Over the upper edge of a solar row, a cleaning robot's wheels and their sheet-metal carrier must be covered from sun and dust by one removable cover, 1,000 a year. Take x from the middle, y from the modules' upper edge, positive over the glass, and z above their frames: the carrier reaches out to y −198 with its floor at z 6 to 9, and is 606 mm wide; 140 mm wheels fill y −2 to 38 about x ±232.5, z 70, and the one at +232.5 can rise 28 mm. The cover rests on the beam's top at z 163, where 4.2 mm screws enter at (±102, 92), and against two brackets at x ±319 that lean in 5 degrees and take M5 at y −7, z 64; their arms run out below it with their tops at z 47.

This is a deep shell, closed at its outer end and open below and towards the beam, so it can be drawn in one piece over a simple mould. I vacuum-form it from ASA, which stands the sun, with 2.5 mm walls and 5 degrees of draft.

The outer end stands at y −207, clear of the carrier, and the skirt comes down to z 8, level with the carrier's floor. Near the brackets the edge climbs to z 48 to pass over their arms.

The roof is highest, z 190, between y −60 and −33. It falls 13 degrees to the land on the beam, and above the lifted wheel about 3 mm remain. It falls at the same angle towards the outer end.

Four screws hold it. Their holes are 5.5 and 6.6 mm, a size over, so that the shell can grow in the heat. The router leaves 10 mm radii in the hollow corners.

The model, in CadQuery:

```python
"""Upper hood."""

import math
import cadquery as cq

WALL, DRAFT = 2.5, 5
HALF = 327
CORNER = 52
EDGE_R = 16
SEAM_Y = -33
RIDGE_Z = 190
STEP_HIGH = 86
HOOD_Y, LAND_Y, HOOD_LOW = 102, 74, 48
HOOD_TAPER = [(HALF, 45), (HALF - 32, 160)]
HOOD_CUT = [(40, HOOD_LOW), (40, 85), (HOOD_Y, 148)]  # rear edge of the side walls
TRIM_R = 10
HOOD_END, HOOD_SKIRT, HOOD_FALL_Y = -208, 8, -60  # closed end of the upper hood, and where its roof starts to fall
HOOD_TOP_SCREW_Y, HOOD_SIDE_SCREW = 92, (-7, 64)
BEAM_TOP = 163
DUCT_X = 102
SLOPE = math.tan(math.radians(DRAFT))
LAND_Z = BEAM_TOP + WALL
HOOD_PITCH = math.degrees(math.atan2(RIDGE_Z - LAND_Z, LAND_Y - SEAM_Y))
CLEAR = {3: 3.4, 4: 4.5, 5: 5.5, 6: 6.6, 8: 8.4}
REACH_X = 400  # half the length of the side-view profiles


def polar(r, angle):
    return r * math.cos(math.radians(angle)), r * math.sin(math.radians(angle))


def holes(places, d, reach=6):
    """Holes along the z of each place, through a wall."""
    return [cq.Workplane(place).cylinder(2 * reach, d / 2) for place in places]


def on_side(side, y, z):
    return cq.Plane(origin=(side * (HALF - z * SLOPE), y, z), xDir=(0, 1, 0), normal=(side, 0, SLOPE))


HOOD_TOP_SCREWS = [cq.Plane(origin=(side * DUCT_X, HOOD_TOP_SCREW_Y, LAND_Z)) for side in (1, -1)]
HOOD_SIDE_SCREWS = [on_side(side, *HOOD_SIDE_SCREW) for side in (1, -1)]
HOOD_HOLES = [(HOOD_TOP_SCREWS, CLEAR[5]), (HOOD_SIDE_SCREWS, CLEAR[6])]  # a size over, as the hood grows in the sun


def foot_of(inset):
    """Height at which a cover's solid starts, and how far its plan stands out there."""
    foot = -20 - inset
    return foot, -foot * SLOPE - inset / math.cos(math.radians(DRAFT))


def hood_body(inset):
    """The hood before trimming, as a solid: its outside, or with inset = WALL the room in it."""
    foot, flare = foot_of(inset)
    side = [(HALF, HOOD_END), *HOOD_TAPER]
    outline = side + [(-x, y) for x, y in side[::-1]]
    plan = cq.Wire.makePolygon([(x, y, foot) for x, y in outline], close=True)
    for (_, y), radius in zip(side, (CORNER, 250, CORNER)):
        corners = [v for v in plan.Vertices() if abs(v.Center().y - y) < 0.01]
        plan = plan.fillet2D(radius, corners)
    body = cq.Workplane("XY").add(plan).toPending().offset2D(flare).extrude(240, taper=DRAFT)

    fall_y, fall_z = polar(220, 180 + HOOD_PITCH)
    back_y, back_z = HOOD_FALL_Y + fall_y, RIDGE_Z + fall_z
    profile = [
        (back_y, -40),
        (200, -40),
        (200, LAND_Z),
        (LAND_Y, LAND_Z),
        (SEAM_Y, RIDGE_Z),
        (HOOD_FALL_Y, RIDGE_Z),
        (back_y, back_z),
    ]
    roof = cq.Wire.makePolygon([(-REACH_X, y, z) for y, z in profile], close=True)
    bends = [v for v in roof.Vertices() if HOOD_FALL_Y - 0.01 < v.Center().y < LAND_Y + 0.01]
    roof = cq.Workplane("YZ", origin=(-REACH_X, 0, 0)).add(roof.fillet2D(40, bends)).toPending()
    if inset:
        roof = roof.offset2D(-inset, "intersection")
    body = body.intersect(roof.extrude(2 * REACH_X))

    return (
        body.edges()
        .filter(lambda e: e.BoundingBox().zmin > STEP_HIGH)
        .filter(lambda e: abs(e.Center().x) > 1 or not HOOD_FALL_Y - 10 < e.Center().y < HOOD_Y)
        .fillet(EDGE_R - inset)
    )


def hood_trim(start):
    """What is kept of a hood, seen from the side; the hollow corners keep the cutter's radius."""
    hollow = [start[-1], HOOD_CUT[1]]
    kept = (
        cq.Workplane("YZ", origin=(-REACH_X, 0, 0))
        .polyline([*start, *HOOD_CUT, (HOOD_Y, RIDGE_Z + 10), (start[0][0], RIDGE_Z + 10)])
        .close()
        .extrude(2 * REACH_X)
    )
    edges = [kept.edges(cq.selectors.NearestToPointSelector((0, y, z))).val() for y, z in hollow]
    return kept.newObject(edges).fillet(TRIM_R)


UPPER_HOOD_TRIM = [(HOOD_END - 10, HOOD_SKIRT), (SEAM_Y - 30, HOOD_SKIRT), (SEAM_Y, HOOD_LOW)]

shell = hood_body(0).cut(hood_body(WALL)).intersect(hood_trim(UPPER_HOOD_TRIM))
for places, d in HOOD_HOLES:
    for hole in holes(places, d, 4):
        shell = shell.cut(hole)

result = shell
```
